This is one of two crossing blades that shear claws in a one-hand pet nail clipper, wiped damp and made 300,000 times a year; it turns on a 6.35 mm shoulder at the datum (x outward, y toward the handle, sliding face z = 0). Opened 25°, the opposing blade has a round edge of 3.8 mm radius centred on (4.1, −18.4) and a hook point at (6.1, −21.6), past which a 3 mm claw must enter, while a flat stop on its handle runs from (−6.4, 8.1) to (−11.2, 10.1); locked, that edge's deepest point is (−0.25, −18.4). A 3.85 mm lock-pin shoulder turns in the blade at (12, 17.7), and a 12 mm thick plastic handle, centred on x = 11 at y = 30, 14.7 at 61 and 11.7 at 85, loads it with 100 N inward at y = 90, against 490 N at the claw.

The edge must last and the faces must slide flat, so I stamp the blade from 2.3 mm stainless 420, harden it and grind it.

The notch repeats the 3.8 mm radius at (4.05, −18.4), so the open edges form one eye. Locked, they overlap by 0.5 mm. The 40° bevel is on the outer face only, which leaves the edge in the sliding plane. The hook is cut short, its point at about (2.6, −21.9), leaving 3.5 mm for a thin claw.

The heel has a straight flank that lies flat on the stop at 25°. Behind it the tang follows the handle's bow to y = 96. At y = 26 it is 7.5 mm wide, and the steel alone sees 100 × 64 / (2.3 × 7.5² / 6) = about 300 MPa.

The pivot hole is 6.5 mm. The pin hole is 4 mm, drilled to size because it is a bearing.

CAD program (CadQuery, mm):

```python
"""Rear blade."""

from math import cos, radians, sin, tan
import cadquery as cq


def turned(angle, across, along):
    """A point measured across and along a line through the pivot that leans outward by the angle."""
    a = radians(angle)
    return across * cos(a) + along * sin(a), along * cos(a) - across * sin(a)


OPEN = 25
BLADE_T = 2.3
PIVOT_D = 6.5
NOTCH_R, NOTCH_AT, EDGE_ANGLE = 3.8, (4.05, -18.4), 40
JAW, JAW_ROOT = [(-4.8, -24.7, 1.2), (0, -25.4, 6)], (4.1, -15.7, 5)
REAR_HOOK = (1.8, -25.1, 1)  # shorter, so that a claw can enter between the open tips
THROAT = [(2.1, 10, 2), (1.2, 7.6, 2)]
TANG = [(17.3, 19, 3), (14.6, 28, 10), (14.6, 38, 30), (17.2, 59, 40), (14.2, 83, 30), (13.8, 96, 1.8), (10, 96, 1.8),
        (9.4, 85, 30), (11.8, 59, 40), (5.5, 29, 2), (7.6, 26, 2), (7.6, 16, 2)]
PIN_AT = (12, 17.7)
PIN_HOLE = 4
STOP_HEEL = [(*turned(-OPEN, 0.1, 7.3), 4), (*turned(-OPEN, -5.4, 13.35), 1),  # lies flat on the stop of the opposing blade's handle when open
             (-11.8, 8.2, 1.2)]


def outline(corners):
    """A closed outline from corners (x, y, radius)."""
    points = [cq.Vector(x, y) for x, y, _ in corners]
    sketch = cq.Workplane("XY")
    for i, (_, _, radius) in enumerate(corners):
        point = points[i]
        back = (points[i - 1] - point).normalized()
        ahead = (points[(i + 1) % len(points)] - point).normalized()
        half = back.getAngle(ahead) / 2
        setback = radius / tan(half)
        start, end = point + back * setback, point + ahead * setback
        middle = point + (back + ahead).normalized() * (radius / sin(half) - radius)
        sketch = sketch.lineTo(start.x, start.y) if i else sketch.moveTo(start.x, start.y)
        sketch = sketch.threePointArc(middle, end)
    return sketch.close()


def blade_corners(hook, heel):
    return [*JAW, hook, JAW_ROOT, *TANG, *THROAT, *heel]


notch = cq.Solid.makeCone(
    NOTCH_R + BLADE_T / tan(radians(EDGE_ANGLE)), NOTCH_R, BLADE_T, pnt=cq.Vector(*NOTCH_AT, -BLADE_T)
)

result = (
    outline(blade_corners(REAR_HOOK, STOP_HEEL))
    .extrude(-BLADE_T)
    .cut(cq.Workplane(obj=notch))
    .pushPoints([(0, 0)])
    .hole(PIVOT_D)
    .pushPoints([PIN_AT])
    .hole(PIN_HOLE)
)
```
